When everything else fails, this post ends the waist's turn on a palletizing robot. It stands in the fixed base, 428 mm from the waist axis, in a 60 mm socket 80 mm deep with an M6 thread on either side, the two 78 mm apart, and carries a urethane sleeve 90 mm outside, 54.5 mm bore and 60 mm long; a lug on the turret, which passes from 79 to 149 mm above the socket's mouth, strikes that sleeve. It must take the drive's full 12,000 N m (29 kN at the lug) unharmed, and in a crash at 120°/s it has to absorb about 4.5 kJ without breaking the castings, after which a fitter replaces it; 40 a year.

Two demands pull apart: stay straight under the drive, and give way in a crash. A solid 60 mm pin in mild steel does both.

It stands 118 mm high, so the lug meets the sleeve about 98 mm above the socket. The drive's push gives 29 kN × 98 mm / 21,200 mm³ = 134 MPa, below the 215 at which S235 yields in so thick a bar. In a crash the pin bends at about 36,000 mm³ × 215 MPa = 7.7 kN m. Some 33° of bend then takes up 4.4 kJ. A hard steel would pass that shock on to the castings.

The top is 56 mm across, 1.5 mm more than the sleeve's bore, so the sleeve grips. A 96 mm collar rests on the base, and two M6 screws through it keep the pin from lifting. The pin slides in its socket and is turned from one bar.

The model, in FreeCAD:

```python
"""Waist stop."""

import math
import FreeCAD as App
import Part
from FreeCAD import Vector

PLAY = 0.02
WAIST_PIN_D, WAIST_PIN_SUNK, WAIST_PIN_H, WAIST_COLLAR, WAIST_PIN_CIRCLE = 60, 80, 118, (96, 10), 78
WAIST_SLEEVE = (56, 90, 60)
CLEAR = {3: 3.4, 4: 4.5, 5: 5.5, 6: 6.6, 8: 9, 10: 11, 12: 13.5, 16: 17.5, 20: 22}
CENTRE_HOLE = 5


def turned(profile):
    """A half section (radius, height) revolved about the Z axis."""
    points = [Vector(r, 0, z) for r, z in profile]
    face = Part.Face(Part.makePolygon(points + points[:1]))
    return face.revolve(Vector(0, 0, 0), Vector(0, 0, 1), 360)


def journal(d, start, end):
    """A plain length with a lead-in at its far end."""
    return [(d / 2, start), (d / 2, end - 1.5), (d / 2 - 0.6, end)]


WAIST_STOP = [(0, 2 - WAIST_PIN_SUNK), (WAIST_PIN_D / 2 - 1, 2 - WAIST_PIN_SUNK), ((WAIST_PIN_D - 2 * PLAY) / 2, 4 - WAIST_PIN_SUNK), ((WAIST_PIN_D - 2 * PLAY) / 2, 0), (WAIST_COLLAR[0] / 2, 0),
              (WAIST_COLLAR[0] / 2, WAIST_COLLAR[1]), (WAIST_PIN_D / 2 + 2, WAIST_COLLAR[1]), (WAIST_PIN_D / 2, WAIST_COLLAR[1] + 4), (WAIST_PIN_D / 2, WAIST_PIN_H - WAIST_SLEEVE[2]),
              *journal(WAIST_SLEEVE[0], WAIST_PIN_H - WAIST_SLEEVE[2], WAIST_PIN_H), (0, WAIST_PIN_H)]
WAIST_STOP_HOLES = [Part.makeCylinder(CLEAR[6] / 2, WAIST_COLLAR[1] + 1, Vector(x, 0, 0))
                    for x in (WAIST_PIN_CIRCLE / 2, -WAIST_PIN_CIRCLE / 2)]

piece = turned(WAIST_STOP)
centre_hole = Part.makeCone(0, CENTRE_HOLE * math.tan(math.radians(30)), CENTRE_HOLE, Vector(0, 0, WAIST_PIN_H - CENTRE_HOLE))
piece = piece.cut([centre_hole] + WAIST_STOP_HOLES)

result = piece
Part.show(result)
```
